An actuator shifts the spray-pattern sleeve on a fire nozzle, and a camera looks along the jet. Both hang on this part. Datum: nozzle axis, and the front face of a 96 mm shoulder on the nozzle's body.
- Seat ahead of the shoulder: 84 mm diameter, 16.5 mm long. The part slides on from the front.
- The body screws home at a random angle, so this part must be set upright afterwards and then stay put.
- Actuator: M16 × 1.5 thread, 16 mm long, parallel to the axis and 72 mm above it; pushes and pulls 400 N.
- Camera: the same thread, 72 mm to the side (−X).
- The sleeve, 94 mm across, comes back to 18 mm from the shoulder.
- Wet, outdoors. Annual need: 200.

A ring with two ears covers it, milled from 6061 plate and anodised. The bore is 84.1 mm, an easy slide over the seat, so the ring can turn until the actuator stands upright. Two radial M6 set screws then lock it. They also resist the actuator's pull; its push goes straight into the shoulder.

I make it 16 mm thick. Both M16 × 1.5 threads are then engaged over their full length, and the sleeve still clears the front face by 2 mm.

The ring is 102 mm outside, which leaves 9 mm of wall for the set screws. The ears are 28 mm wide and reach 86 mm from the axis, with 6 mm of metal round each threaded hole. The actuator's 400 N acts 21 mm beyond the ring and bends the ear with 8.4 N·m, about 7 MPa. Fillets of 8 mm blend ears into ring and suit an ordinary end mill.

The model, in FreeCAD:

```python
"""Nozzle bracket."""

import math
import FreeCAD as App
import Part
from FreeCAD import Vector

BRACKET_T = 16
EAR_R = 72
BRACKET_R = 51
BRACKET_BORE = 84.1
BRACKET_SCREW_ANGLES = (225, 300)


def polar(radius, angle, z=0):
    return Vector(radius * math.cos(math.radians(angle)), radius * math.sin(math.radians(angle)), z)


def eared_ring(radius, ear, angles):
    blend = 8
    # angle from an ear's middle line to the centres of its blends
    spread = math.degrees(math.asin((ear + blend) / (radius + blend)))

    def blend_points(angle, side):
        """Ends and middle of a blend, from the ring to the ear."""
        centre = polar(radius + blend, angle + side * spread)
        return (
            polar(radius, angle + side * spread),
            centre + polar(blend, angle + side * (225 + spread / 2)),
            centre + polar(blend, angle - side * 90),
        )

    edges = []
    for angle, following in zip(angles, angles[1:] + [angles[0] + 360]):
        a1, a2, a3 = blend_points(angle, -1)
        b1, b2, b3 = blend_points(angle, 1)
        end = polar(EAR_R, angle)
        e1 = end + polar(ear, angle - 90)
        e2 = end + polar(ear, angle + 90)
        edges += [
            Part.Arc(a1, a2, a3).toShape(),
            Part.LineSegment(a3, e1).toShape(),
            Part.Arc(e1, polar(EAR_R + ear, angle), e2).toShape(),
            Part.LineSegment(e2, b3).toShape(),
            Part.Arc(b3, b2, b1).toShape(),
            Part.Arc(b1, polar(radius, (angle + following) / 2), polar(radius, following - spread)).toShape(),
        ]
    return Part.Face(Part.Wire(edges))


def bracket_outline():
    return eared_ring(BRACKET_R, 14, [90, 180])


bracket = bracket_outline().extrude(Vector(0, 0, BRACKET_T))
holes = [Part.makeCylinder(BRACKET_BORE / 2, BRACKET_T + 2, Vector(0, 0, -1))]
for x, y in ((0, EAR_R), (-EAR_R, 0)):
    holes.append(Part.makeCylinder(8, BRACKET_T + 2, Vector(x, y, -1)))
for angle in BRACKET_SCREW_ANGLES:
    # from inside the bore out past the round face
    holes.append(Part.makeCylinder(3, 14, polar(BRACKET_R - 12, angle, BRACKET_T / 2), polar(1, angle)))
for hole in holes:
    bracket = bracket.cut(hole)

result = bracket
Part.show(result)
```
